Beside a robot's soldering iron, a thin tube guides solder wire to the joint. Its round holder must be aimed and then locked; this part joins the holder to a swinging link.

- Datum: the holder's axis, which leans 45° from the iron. The holder is 4.96 mm across, and is gripped around a point 38 mm from the joint.
- The link is a flat strip, 3 mm thick. Its face lies 5 mm to the side of the axis, and its 3.4 mm hole is 7 mm from the axis, toward the iron.
- The holder must slide and turn for setting, and the whole must tilt about the link's hole.
- Wire feeding can push with 15 N along the holder.
- A hot sleeve is close by: reach no more than 14 mm from the axis toward the iron.
- Yearly need: 200.

Three settings are wanted (slide, turn and tilt), with two screws to lock them. A small block of 6061 aluminium, 10 × 17 × 10 mm, is milled with three holes at right angles.

The holder runs in a 5 mm bore, 10 mm long. Two diameters of length keep it straight: the 0.04 mm of clearance allows about 0.2° of tilt, and locking takes that up. An M3 thread from the outer end meets this bore for a set screw, with 3.5 mm of thread. That holds far more than 15 N.

A second M3 thread crosses the block 7 mm from the bore's axis, for the link's screw. Loosened, it is the pivot for aiming; tightened, it clamps the block's flat side to the link. There are 3 mm of metal between thread and bore. The block ends 11 mm from the axis on the iron's side, inside the 14 mm allowed.

CAD program (build123d, mm):

```python
"""Needle clamp."""

from build123d import *

CUT = Mode.SUBTRACT
UP = (0, 0, 1)
RIGHT = (1, 0, 0)
FRONT = (0, -1, 0)
ORIGIN = Location()


def spot(x, y, z, axis=UP, across=None):
    """A place whose z runs along axis, and whose x along across."""
    return Location(Plane((x, y, z), x_dir=across, z_dir=axis))


def slab(x, y, z, mode=Mode.ADD):
    """A block between two values on each axis; a single value is a width about the middle."""
    spans = [sorted(s) if isinstance(s, tuple) else (-s / 2, s / 2) for s in (x, y, z)]
    with Locations(tuple(s[0] for s in spans)):
        Box(*(s[1] - s[0] for s in spans), align=Align.MIN, mode=mode)


def rod(d, z0, z1, places=(ORIGIN,), mode=Mode.ADD):
    """A cylinder along the z of each place."""
    with Locations(*[p * Pos(0, 0, (z0 + z1) / 2) for p in places]):
        Cylinder(d / 2, abs(z1 - z0), mode=mode)


IRON_LUG = ((-5, 4), -22)
NEEDLE_HOLDER = (5, 22, 48)
NEEDLE_PIVOT = 7

with BuildPart() as clamp:
    slab(-2 * IRON_LUG[0][0], (-6, NEEDLE_PIVOT + 4), 10)
    rod(NEEDLE_HOLDER[0], -5, 5, mode=CUT)
    rod(3, -5, 5, [spot(0, NEEDLE_PIVOT, 0, RIGHT)], CUT)
    rod(3, 0, 6, [spot(0, 0, 0, FRONT)], CUT)

result = clamp.part
```
